Where a 134.95 mm ram leaves the tube of a press actuator, a bought wiper keeps dust out, and this part holds the wiper and closes the tube; 120 are needed a year. The wiper's case is 145 mm across and 7 mm long, with a lip that reaches 3 mm further forward, and it must be renewable from the front without opening the rest of the unit. The tube's front face is flat from 149 to 174 mm diameter with four M5 threads on a 158 mm circle, its mouth is 148 mm wide and free for 4 mm behind that face, the whole front must pass a 185 mm bore in the press frame, and the only load in service is the wiper's drag.

The outgoing ram drags the wiper forward, so the wiper goes in from behind, against a shoulder. Its 145 mm seat ends 5 mm behind the front face, and from there the opening is 138 mm. That clears the ram by 1.5 mm all round and keeps the lip 2 mm inside the face, away from knocks.

The ring is turned from C45 and blackened. A spigot of 147.9 mm, 3.5 mm long, centres it in the tube's mouth, so the lip bears evenly on the ram. It ends 0.5 mm short of the depth for which the mouth is free. A spigot of the full 4 mm would leave no gap: if it came out 0.1 mm too long, it would land first and hold the body 0.1 mm off the tube's face. The body is 174 mm across, flush with the tube's face, and passes the frame's bore. At 13 mm thick it sinks the four M5 heads in 5.5 mm deep counterbores and keeps 7.5 mm under them.

To change the wiper the ring has to come off a close spigot. Two slots in its back, 1.5 mm deep and open at the rim between the screws, take a lever.

The part in FreeCAD (millimetres):

```python
"""Front ring. z = 0 at its front face and runs rearward; the tube's front face lies at z = 13."""

import FreeCAD as App
import Part
from FreeCAD import Vector

EDGE = 0.5
RUNNING_PLAY = 0.1
SEAL_LEAD_D, SEAL_LEAD_L = 0.6, 1  # the cone at the mouth of a seal's seat
CLEARANCE = {3: 3.2, 4: 4.5, 5: 5.5, 6: 6.6, 8: 9, 10: 11, 12: 13.5}
COUNTERBORE = {4: (8, 4.5), 5: (9.5, 5.5), 6: (11, 6.5), 8: (14, 9), 10: (17, 11), 12: (20, 13)}  # diameter, depth
TUBE_D = 175
RING_D, RING_T, RING_BORE = 174, 13, 138
RING_CIRCLE, RING_SCREWS, RING_SCREW = 158, 4, (5, 16)
RING_SPIGOT = 3.5  # the tube's mouth is free for 4, so the body seats first
PRY_SLOT_W, PRY_SLOT_DEPTH, PRY_SLOT_AT = 12, 1.5, 135  # two, in the ring's back, to lever it off
WIPER_D = 145
WIPER_SEAT = 5  # behind the ring's face
BUSH_D = 148
X, Z = Vector(1, 0, 0), Vector(0, 0, 1)


def bolt_circle(d, count, z=0, start=0, forward=False):
    """Places on a circle, facing rearward or forward."""
    place = App.Placement(Vector(d / 2, 0, z), App.Rotation(X, 180 * forward))
    return [App.Placement(Vector(), App.Rotation(Z, start + 360 * k / count)) * place for k in range(count)]


def turned(*points):
    """A turned piece, from the (diameter, z) pairs of half its section."""
    corners = [Vector(d / 2, 0, z) for d, z in points]
    half = Part.Face(Part.makePolygon(corners + corners[:1]))
    return half.revolve(Vector(), Z, 360)


def counterbored(screw, thickness):
    """The room of a counterbored hole below z = 0."""
    hole_d, (d, depth) = CLEARANCE[screw[0]], COUNTERBORE[screw[0]]
    return turned((0, 0), (d, 0), (d, -depth), (hole_d, -depth), (hole_d, -thickness), (0, -thickness))


end, spigot = RING_T + RING_SPIGOT, BUSH_D - RUNNING_PLAY
ring = turned(
    (RING_BORE, EDGE), (RING_BORE + 2 * EDGE, 0), (RING_D - 2 * EDGE, 0), (RING_D, EDGE), (RING_D, RING_T - EDGE),
    (RING_D - 2 * EDGE, RING_T), (spigot, RING_T), (spigot, end - 0.3), (spigot - 0.6, end), (WIPER_D + SEAL_LEAD_D, end),
    (WIPER_D, end - SEAL_LEAD_L), (WIPER_D, WIPER_SEAT), (RING_BORE, WIPER_SEAT))
# the seam goes to a pry slot, so that it doesn't split the chamfer there
ring = ring.rotated(Vector(), Z, PRY_SLOT_AT)

hole = counterbored(RING_SCREW, RING_T)
for place in bolt_circle(RING_CIRCLE, RING_SCREWS, forward=True):
    ring = ring.cut(hole.transformed(place.toMatrix()))

slot = Part.makeCylinder(PRY_SLOT_W / 2, PRY_SLOT_DEPTH, Vector(0, 0, -PRY_SLOT_DEPTH))
for place in bolt_circle(TUBE_D, 2, RING_T, PRY_SLOT_AT):
    ring = ring.cut(slot.transformed(place.toMatrix()))

result = ring
Part.show(result)
```
